Background: the switchgear of a welding cell is reached from behind, through an opening 480 mm wide and 530 mm high in a flat 3 mm steel panel. The opening's centre is the datum; right is as seen from outside.

Requirements for its cover:
- Seal the opening to IP54 against a 3 mm foam strip that works at 2 mm.
- Stay within 297 mm of the centre to each side, and 295 mm above and below it, where other fittings begin.
- Carry a filter fan and an outlet filter. Each snaps into a 124 mm square hole and has a 148 mm square frame outside. They cool 120 W, so air should cross the cabinet from low to high.
- Carry a 1.4 kg pendant in a pocket welded on. Pocket and pendant take up x = 29 to 229 mm and y = -97 to 176 mm.
- Carry an M5 earth boss, 10 mm across, welded on inside at (210, -150). The cabinet holds 400 V and the cover lies on foam, so it needs an earth wire of its own.
- It is opened only for service. Yearly need: 40.

The cover overlaps the opening by 26 mm all round, which makes it 532 x 582 mm. That leaves a border for the foam strip and the screws, and stays inside the room given.

An even squeeze is what seals, so ten M5 screws go round the edge: three down each side, 240 mm apart, and two along top and bottom, 180 mm apart. Service is rare, so screws do without hinges and a lock.

The pendant takes the middle right, so the two air openings are staggered round it. The fan sits low at (60, -180) and the outlet high at (-60, 180). The fan's frame ends at y = -106, just under the pocket, and the outlet's at x = 14, beside the pendant. Air then crosses the cabinet from low right to high left.

The sheet is S235, 1.9 mm thick, and takes the welds of pocket and earth boss. The boss has free sheet round it, between the fan and the opening's right edge. It is flat, so outline, openings and screw holes are all laser-cut together.

CAD program (CadQuery, mm):

```python
"""Door."""

import cadquery as cq

T2 = 1.9
hatch_w = 480
door_lap = 26
door_bolt_out = 14
HATCHES = {"Door": (670, 530), "Pack cover": (228, 236)}  # z and height of each in the back
vent_hole = 124
VENTS = {"Filter fan": (60, -180, 58), "Outlet filter": (-60, 180, 10)}
CLEAR = {3: 3.4, 4: 4.5, 5: 5.5, 6: 6.6, 8: 9, 10: 11, 12: 13.5, 16: 17.5}


def four(x, y, x0=0, y0=0):
    return [(x0 + a * x, y0 + b * y) for a in (1, -1) for b in (1, -1)]


def hatch_bolts(name):
    x, z = hatch_w / 2 + door_bolt_out, HATCHES[name][1] / 2
    return four(x, z - 25) + ([(x, 0), (-x, 0)] + four(90, z + door_bolt_out) if name == "Door" else [])


def hatch_size(name, lap=0):
    return hatch_w + 2 * lap, HATCHES[name][1] + 2 * lap


def make_door():
    vents = (
        cq.Workplane("XY")
        .pushPoints([vent[:2] for vent in VENTS.values()])
        .rect(vent_hole, vent_hole)
        .extrude(T2)
        .edges("|Z")
        .fillet(2)
    )
    return (
        cq.Workplane("XY")
        .rect(*hatch_size("Door", door_lap))
        .extrude(T2)
        .edges("|Z")
        .fillet(12)
        .cut(vents)
        .faces(">Z")
        .workplane(origin=(0, 0, T2))
        .pushPoints(hatch_bolts("Door"))
        .hole(CLEAR[5])
    )


result = make_door()
```
